A lithium cell lies flat between a circuit board and a plastic cover, and must neither rattle nor be squeezed hard. This part fills the gap on each side of it.

- Cell: 34 × 52 × 10 mm, 38 g. Its long edges are rounded by 2.5 mm, which leaves a flat 29 mm wide.
- Gap on each side: 1.4 mm with a new cell.
- Hold the cell with roughly 4 to 10 N.
- Let it swell by 1 mm over its life.
- The cover has a locating rim, 32.6 × 50.6 mm inside; stay within it.
- Each piece must stay on the board or the cover while the cell is out.
- Indoor use, with the cell's own warmth.
- Quantity: 60,000 a year.

A rigid spacer would either rattle or press on a swollen cell, so this is soft foam, cut on a steel-rule die from self-adhesive sheet. The adhesive holds it to the board or the cover when the cell is changed.

It is 2 mm thick and squeezed to 1.4. If the cell grows by 1 mm, half on each side, the pad still has 0.9 mm left and is not solid. At 28 × 42 mm it stays on the cell's flat and inside the cover's rim. Over that area, 1,168 mm², a hold of 6 N needs only 5 kPa at 30% squeeze, so the foam must be a soft grade. Six newtons are about 16 times the cell's weight. The corners are rounded to 3 mm.

The model, in build123d:

```python
"""Cell pad."""

import math
from build123d import *

draft = 1.0
pad_t = 2
slope = lambda angle=draft: math.tan(math.radians(angle))


def block(place, size, length, taper=draft, corner=0):
    """A rib, pocket or pad of that size on the plane, that grows by its draft along the normal."""
    grow = length * slope(taper)
    with BuildPart() as part:
        for rise, more in ((0, 0), (length, grow)):
            with BuildSketch(place.offset(rise)):
                RectangleRounded(size[0] + 2 * more, size[1] + 2 * more, corner + more) if corner else Rectangle(size[0] + 2 * more, size[1] + 2 * more)
        loft(ruled=True)
    return part.part


cell_pad_size = (28, 42)
cell_pad_corner = 3

with BuildPart() as part:
    add(block(Plane.XY, cell_pad_size, pad_t, 0, cell_pad_corner))

result = part.part
```
